One shaft closes all three poles of a medium-voltage circuit breaker. For each pole it needs an arm that pushes a link, which presses the contacts together through a rocker.

- Shaft: 30 mm steel bar; the arm must stay fixed to it in angle and position.
- Link pin: 12 mm, its axis 38 mm from the shaft's axis. The distance must be alike on all arms, as the poles close together.
- Link: two plates with 13 mm between them, joined by a 14 mm round web 30.5 mm from the pin's axis. The arm works between the plates.
- Motion: 36.6° from open to closed. When closed, arm and link are 13° short of a straight line.
- Load: 2.5 kN along the link when closed, with a blow at each closing.
- Life: 10,000 operations in dry indoor air.
- Quantity: 6,000 a year.

A flat plate does this job: it fits between the link's plates and can be welded to the shaft on both faces. It is laser-cut from 12 mm S355, which leaves 0.5 mm to each link plate. The pin's hole is reamed in a jig, so that all arms get the same 38 mm. Zinc plating follows the welding.

With arm and link nearly in line, most of the force runs along the arm. The torque that remains is 2,500 N x 38 mm x sin 13° = 21 N m. Even if all 2.5 kN acted across the arm, bending beside the shaft would be only 2,500 x 23 / 2,580 mm³ = 22 MPa, so there is ample reserve for the closing blow.

The hub is 42 mm across and leaves a 6 mm ring round the shaft for the weld. The eye is 24 mm across, with 6 mm of steel round the pin, and stays 11.5 mm clear of the link's web. Straight flanks join the two.

The part in build123d (millimetres):

```python
"""Pole crank."""

import math
from functools import cache
from build123d import *

def polar(centre, radius, angle):
    return Vector(centre) + Vector(radius, 0).rotate(Axis.Z, angle)


def heading(start, end):
    return math.degrees(math.atan2(end.Y - start.Y, end.X - start.X))


ZERO = Vector(0, 0)
MAIN_D = 30
PIN_D = 12
CRANK_T = 12
HUB_R = 22
EYE_R = 12
POLE_CRANK_R = 38


def taper(start, r0, end, r1):
    """Two round ends and the tangents between them."""
    start, end = Vector(start), Vector(end)
    way, flank = heading(start, end), math.degrees(math.acos((r0 - r1) / (end - start).length))
    with BuildSketch() as sketch:
        with BuildLine():
            first = ThreePointArc(*(polar(start, r0, way + a) for a in (flank, 180, -flank)))
            second = ThreePointArc(*(polar(end, r1, way + a) for a in (-flank, 0, flank)))
            Line(first @ 1, second @ 0)
            Line(second @ 1, first @ 0)
        make_face()
    return sketch.sketch


def bar(length, r0, bore0, r1, bore1, thickness):
    """A crank, link or lever along +x."""
    with BuildPart() as plate:
        with BuildSketch():
            add(taper(ZERO, r0, (length, 0), r1))
            Circle(bore0 / 2, mode=Mode.SUBTRACT)
            if bore1:
                with Locations((length, 0)):
                    Circle(bore1 / 2, mode=Mode.SUBTRACT)
        extrude(amount=thickness)
    return plate.part


@cache
def make_pole_crank():
    return bar(POLE_CRANK_R, HUB_R - 1, MAIN_D + 0.1, EYE_R, PIN_D, CRANK_T)


result = make_pole_crank()
```
